Mica heating elements burn out where they lift off the metal they heat. In this dry bath heater the element lies under an aluminium plate, and this part presses it up against that plate.

- Element: 110 × 150 mm and 2 mm thick, 300 W, up to 180 °C.
- Four M4 screws pass through the element into the aluminium, at x = ±35 and y = ±45 mm from the element's middle. Their heads and washers stand 4 mm high.
- The leads leave through a block on the element's underside, 14 mm wide and 5 mm deep. It is centred on x = 23 and runs from the front edge, y = −75, to y = −65. It must not be squeezed.
- There are 8.9 mm between the element and the insulation below it, screw heads included.
- The aluminium warms by up to 110 K.
- Yearly need: 1,500.

Pressure is wanted over the whole element, so the plate is as long and wide as the element, 110 × 150 mm. It is laser-cut from 1.52 mm galvanised steel and left flat. Steel is about three times as stiff as aluminium of the same thickness, which helps where the plate reaches 20 to 30 mm beyond the screws. The sheet comes with its zinc, so it needs no painting.

- **Height:** 1.52 mm of plate and 4 mm of screw head use 5.5 of the 8.9 mm, which leaves 3.4 mm of air above the insulation.
- **Holes:** 4.5 mm for M4. Between screws 90 mm apart the aluminium grows 12e-6 × 90 × 110 = 0.12 mm more than steel, and the 0.5 mm of play takes that up.
- **Lead notch:** 18 mm wide and 12 mm deep, open at the front edge. It clears the lead block by 2 mm and still presses the mica on the block's other three sides.

The model, in build123d:

```python
"""Backing plate."""

from build123d import *

CHASSIS_T = 1.52
CLEAR = {3: 3.4, 4: 4.5}
LAMP_X = 23
HEATER_W = 110
HEATER_L = 150
LEAD_BLOCK = (14, 10, 5)
HEATER_SCREWS = [(x, y) for y in (-45, 45) for x in (-35, 35)]

with BuildPart() as plate:
    with BuildSketch():
        RectangleRounded(HEATER_W, HEATER_L, 3)
        with Locations(*HEATER_SCREWS):
            Circle(CLEAR[4] / 2, mode=Mode.SUBTRACT)
        with Locations((LAMP_X, -HEATER_L / 2)):  # clamps the mica on three sides of its lead block
            RectangleRounded(LEAD_BLOCK[0] + 4, 2 * LEAD_BLOCK[1] + 4, 2, mode=Mode.SUBTRACT)
    extrude(amount=CHASSIS_T)

result = plate.part
```
